Each gripper has three of these jaws, 120 degrees apart, so 1,500 a year. Datum: the follower's axis at the jaw's underside, x outward. That axis moves between 14 and 9 mm from the gripping centre, where the three jaws must not touch.

- Guide: grooves 17.5 mm across and 2.5 mm high, centred at z = 2.25, with a 15.3 mm neck between them. The slot widens to 21.3 mm above z = 5.8. The head ends at x = 26 with the jaw open.
- Below: a cover at z = -0.2 with a slot 5.6 mm wide, from 5.9 to 17.1 mm off centre, which the jaw should keep closed.
- Follower: 2.5 mm stud with 2.5 mm of plain shank, then 2.5 mm of M2.5 thread.
- Fingers: face at z = 9, M3 screws at x = 8.5 and 20.5, 3 mm dowel at 14.5.

Loads: 15 N outward, 40 mm above the finger face; 70 N down; 107 N from the follower. Greased, in open slots.

Open slots and sliding contact ask for a steel that hardens and resists rust: 420 stainless, milled soft, with the ribs induction-hardened and ground. They measure 17.44 x 2.44 mm, for 0.03 mm of play a side.

Rib length decides how hard the jaw bears on its guides: the grip alone puts 15 x 46.75 / 24.6 = 29 N on each end. I use nearly all the length there is, with the outer end at x = 24 and a 120 degree nose inside, so that three jaws can share the centre. Both rib ends taper at 25 degrees as a lead-in.

The nose reaches x = -8 and leaves only about 0.2 mm of the cover's slot open at the outer end of travel. The tail is 5.2 mm thick: a 2.7 mm reamed seat for the shank, then 2.5 mm of thread. Wings 21 mm wide overhang the slot's neck. They start at z = 6, about 2.5 mm above the ribs, which lets the grinding wheel in.

The model, in CadQuery:

```python
"""Slider."""

import math
import cadquery as cq

PITCH = {2.5: 0.45, 3: 0.5, 4: 0.7, 12: 1.5}
DRILL_POINT = 118
DRILL_PAST = 3  # pitches of drilled hole under a blind thread
REAM_PAST = 0.6  # drilled hole under a blind reamed one
SCREW = 3
DOWEL_D = 3
DOWEL_DRILL = 2.8
SEAT_PLAY = 0.02
EDGE = 0.3
JAW_W, JAW_H = 15, 9
RIB_SPAN, RIB_H, RIB_CHAMFER = 17.5, 2.5, 0.2
RIB_TIP, RIB_TAPER = 0.5, 25  # lead-in at both ends: how far its tip stands out, and its angle
RIB_Z, WING_Z = 1, 6
GUIDE_PLAY = 0.03  # each side, in the coated groove; sliders and head are matched as a set
WING_SPAN, WING_TOP = 21, 8
PAD_FROM, PAD_TO = 5, 24
NOSE, NOSE_ANGLE, NOSE_LAND, TAIL_H = 8, 120, 1, 5.2  # the tail carries the follower and closes the cover's slot
SHANK_SEAT = 2.7  # reamed, under the follower's thread
FINGER_HOLES, FINGER_THREAD, FINGER_DOWEL_DEPTH = 12, 4, 3.5
PIN_D = 2.5


def point_h(d):
    """The height of a drill's point."""
    return d / 2 / math.tan(math.radians(DRILL_POINT / 2))


def tap_drill(size):
    return size - PITCH[size]


def drilled_depth(size, thread):
    return thread + DRILL_PAST * PITCH[size]


def bore(*wall):
    """A round hole down from the origin, along the wall's (diameter, depth) points."""
    points = [(d / 2, -depth) for d, depth in wall]
    if points[-1][0] > 0:
        points.append((0, points[-1][1]))
    points.append((0, 0))
    return cq.Workplane("XZ").polyline(points).close().revolve(360, (0, 0), (0, 1))


def tapped_hole(size, thread):
    core, depth = tap_drill(size), drilled_depth(size, thread)
    return bore((size, 0), (size, thread), (core, thread), (core, depth), (0, depth + point_h(core)))


def seat(d, depth, lead=EDGE):
    """A flat-bottomed or through bore with its lead-in."""
    return bore((d + 2 * lead, 0), (d, lead), (d, depth))


def reamed_hole(d, depth):
    drilled = depth + REAM_PAST
    return bore(
        (d + 2 * EDGE, 0),
        (d, EDGE),
        (d, depth),
        (DOWEL_DRILL, depth),
        (DOWEL_DRILL, drilled),
        (0, drilled + point_h(DOWEL_DRILL)),
    )


def nose_x(y):
    """Where the slider's nose is so far from its middle."""
    return (y - NOSE_LAND / 2) / math.tan(math.radians(NOSE_ANGLE / 2)) - NOSE


def rib_edge(y):
    """One rib from above: from y along its inner lead-in, its side, and its outer lead-in back to y."""
    half, tip, slope = RIB_SPAN / 2 - GUIDE_PLAY, JAW_W / 2 + RIB_TIP, math.tan(math.radians(RIB_TAPER))
    return [(nose_x(tip) + (v - tip) / slope, v) for v in (y, half)] + [(PAD_TO - (v - tip) / slope, v) for v in (half, y)]


pad = (PAD_FROM + PAD_TO) / 2

side = rib_edge(JAW_W / 4)
ribs = (
    cq.Workplane("XY", origin=(0, 0, RIB_Z + GUIDE_PLAY))
    .polyline([(x, -y) for x, y in side] + side[::-1])
    .close()
    .extrude(RIB_H - 2 * GUIDE_PLAY)
    .faces("|Z")
    .edges()
    .chamfer(RIB_CHAMFER)
)
tail = cq.Workplane("XY", origin=(-NOSE, 0, 0)).box(NOSE + PAD_TO, JAW_W, TAIL_H, centered=(False, True, False))

half = WING_SPAN / 2
outline = (
    cq.Workplane("XY")
    .polyline([
        (PAD_TO, -half),
        (PAD_TO, half),
        (nose_x(half), half),
        (-NOSE, NOSE_LAND / 2),
        (-NOSE, -NOSE_LAND / 2),
        (nose_x(half), -half),
    ])
    .close()
    .extrude(TAIL_H)
)

jaw = cq.Workplane("XY", origin=(PAD_FROM, 0, 0)).box(PAD_TO - PAD_FROM, JAW_W, JAW_H, centered=(False, True, False))
wings = cq.Workplane("XY", origin=(PAD_FROM, 0, WING_Z)).box(
    PAD_TO - PAD_FROM, WING_SPAN, WING_TOP - WING_Z, centered=(False, True, False)
)

slider = ribs.union(tail).intersect(outline).union(jaw.union(wings))
slider = slider.faces(">Z").edges().chamfer(EDGE)

for x in (pad - FINGER_HOLES / 2, pad + FINGER_HOLES / 2):
    slider = slider.cut(tapped_hole(SCREW, FINGER_THREAD).translate((x, 0, JAW_H)))
slider = slider.cut(reamed_hole(DOWEL_D, FINGER_DOWEL_DEPTH).translate((pad, 0, JAW_H)))

# shank of the CFS2.5 follower
slider = slider.cut(seat(PIN_D + SEAT_PLAY, SHANK_SEAT).rotate((0, 0, 0), (1, 0, 0), 180))
# its M2.5 thread
slider = slider.cut(cq.Workplane("XY").circle(PIN_D / 2).extrude(TAIL_H))

result = slider
```
